We cool a robot's power supply through the wall of its base, without a fan, and need the plate between them. Take x forward from the plate's rear edge and z up from the robot's foot.

The plate's upper and lower edges run in grooves 20 wide, from x 12 to 96. They rest on rails at z 23 to 33 and 185 to 195. In each groove a wedge clamp, 10.5 high when slack and 13 at most, presses with 1,500 N. Between the rails a thermal sheet, 82 × 136, centred at x 54, z 109, pushes back with up to 1,100 N when squeezed by 0.5.

On the side away from the sheet sit the supply, with M4 threads 7 deep at x 24 and 118, z 49 and 139, and a brake resistor with 3.2 holes at (72.2, 157.3) and (111.9, 178.7). A carrier is screwed to the rear edge with M4 at z 47, 109 and 171, and the clamps' tails with M3 at z 28 and 190. Yearly need: 1,500.

Bowing sets the thickness. The sheet's 1,100 N acts over 152 mm between the rails. Spread evenly on a plate 134 wide and 8 thick, it bows the middle by 5 × 1,100 × 152³ / (384 × 70,000 × 5,717) = 0.13 mm. A 5 mm plate would bow 0.5, as much as the sheet is squeezed, and lose contact pressure in the middle. In the 20 mm groove, 8 leaves 12 for a clamp that works from 10.5 to 13.

I laser cut it from 5052-H32, which conducts heat well, to 134 × 172 with 3 mm corners; its ends then reach the outer edges of both rails.

The supply's screws come through from the sheet's side. Their 4 mm heads sink into counterbores 4.3 deep, so the sheet meets a face with nothing standing out. The rear edge has the M4 and M3 threads at mid-thickness, 8 deep, and the resistor's M3 threads go right through.

CAD program (build123d, mm):

```python
"""Heat plate. Here x and y count from the robot's first axis, and z from its foot: the rear edge is at x = -154, and the sheet's side at y = -77.5."""

import math
from dataclasses import dataclass, replace
from functools import cache
from build123d import *

LEAD_IN = 0.5
THREAD_PITCH = {2.5: 0.45, 3: 0.5, 4: 0.7, 5: 0.8}
CLEARANCE = {2.5: 2.9, 3: 3.4, 4: 4.5, 5: 5.5}
CARRIER_X = -154
HEAT_T = 8
HEAT_Y = -77.5
HEAT_Z = (23, 195)
RAIL_W = 10
HEAT_SCREWS = [(HEAT_Y + HEAT_T / 2, z) for z in (47, 109, 171)]
WEDGE_Z = (HEAT_Z[0] + RAIL_W / 2, HEAT_Z[1] - RAIL_W / 2)
SUPPLY_X = (-146, -20)
SUPPLY_SCREWS = [(-130, 49), (-36, 49), (-130, 139), (-36, 139)]
SUPPLY_HEADS = (8, 4.3)
RESISTOR_AT = (-62, 168)
RESISTOR_HOLES = [(-19.85, 10.7), (19.85, -10.7)]


def right(y, x=0, z=0):
    return Plane((x, y, z), (1, 0, 0), (0, -1, 0))


def left(y, x=0, z=0):
    return Plane((x, y, z), (1, 0, 0), (0, 1, 0))


def rear(x, y=0, z=0):
    return Plane((x, y, z), (0, -1, 0), (-1, 0, 0))


def outline(corners):
    """The face inside corners (u, v) or (u, v, radius)."""
    points, runs = [Vector(*c[:2]) for c in corners], []
    for k, (corner, p) in enumerate(zip(corners, points)):
        if len(corner) == 2:
            runs.append([p])
            continue
        a, b = (points[k - 1] - p).normalized(), (points[(k + 1) % len(points)] - p).normalized()
        half, r = math.radians(a.get_angle(b)) / 2, corner[2]
        runs.append([p + a * (r / math.tan(half)), p + (a + b).normalized() * (r / math.sin(half) - r), p + b * (r / math.tan(half))])
    edges = []
    for run, onward in zip(runs, runs[1:] + runs[:1]):
        edges += [Edge.make_three_point_arc(*run)] if len(run) > 1 else []
        edges.append(Edge.make_line(run[-1], onward[0]))
    return Face(Wire(edges))


def turned(corners, plane=Plane.XY):
    """The section (radius, height) turned about the plane's normal."""
    return plane * Solid.revolve(Plane.XZ * outline(corners), 360, Axis.Z)


@dataclass(frozen=True, eq=False)
class Holes:
    """Like holes under a plane: "drilled", "tapped", "reamed", "bored" (H7, with a lead-in) or "faced" (a flat floor)."""

    plane: Plane
    spots: list
    d: float
    depth: float
    kind: str = "drilled"
    over: float = 0.5  # how far the cut begins above the plane

    @property
    def drill(self):
        """Diameter and depth of the drilled hole."""
        if self.kind == "tapped":
            return self.d - THREAD_PITCH[self.d], self.depth + 1.6 * THREAD_PITCH[self.d]
        return (round(self.d - 0.2, 1), self.depth + 0.6) if self.kind == "reamed" else (self.d, self.depth)

    def places(self, height=0.0):
        return [self.plane.location * Pos(*spot, height) for spot in self.spots]


def bore(*groups):
    """Cuts the holes from the part that is being built."""
    for holes in groups:
        r, (d, depth) = holes.d / 2, holes.drill
        mouth = [(r + LEAD_IN, holes.over), (r + LEAD_IN, 0), (r, -LEAD_IN)] if holes.kind == "bored" else [(r, holes.over)]
        foot = [(d / 2, -holes.depth), (d / 2, -depth)] if d < holes.d else []
        cutter = turned([(0, holes.over), *mouth, (r, -holes.depth), *foot, (0, -depth)])
        add([place * cutter for place in holes.places()], mode=Mode.SUBTRACT)


def tapped_through(plane, spots, d, wall):
    return Holes(plane, spots, d, wall + 2.2 * THREAD_PITCH[d], "tapped")


def oblong(us, vs, radius=None):
    return outline([(u, v, radius) if radius else (u, v) for u, v in ((us[0], vs[0]), (us[1], vs[0]), (us[1], vs[1]), (us[0], vs[1]))])


def from_rear(x, spots, depth):
    return Holes(rear(x), [(-y, z) for y, z in spots], 4, depth, "tapped")


RESISTOR_THREADS = tapped_through(left(HEAT_Y + HEAT_T, *RESISTOR_AT), RESISTOR_HOLES, 3, HEAT_T)
HEAT_THREADS = from_rear(CARRIER_X, HEAT_SCREWS, 8)
WEDGE_THREADS = replace(from_rear(CARRIER_X, [(HEAT_Y + HEAT_T / 2, z) for z in WEDGE_Z], 8), d=3)
SUPPLY_HOLES = [Holes(right(HEAT_Y), SUPPLY_SCREWS, CLEARANCE[4], HEAT_T + 0.5), Holes(right(HEAT_Y), SUPPLY_SCREWS, *SUPPLY_HEADS, "faced")]


def heat_plate_outline():
    return oblong((CARRIER_X, SUPPLY_X[1]), HEAT_Z, 3)


@cache
def make_heat_plate():
    with BuildPart() as plate:
        with BuildSketch(right(HEAT_Y)):
            add(heat_plate_outline())
        extrude(amount=HEAT_T, dir=(0, 1, 0))
        bore(HEAT_THREADS, WEDGE_THREADS, RESISTOR_THREADS, *SUPPLY_HOLES)
    return plate.part


result = make_heat_plate()
```
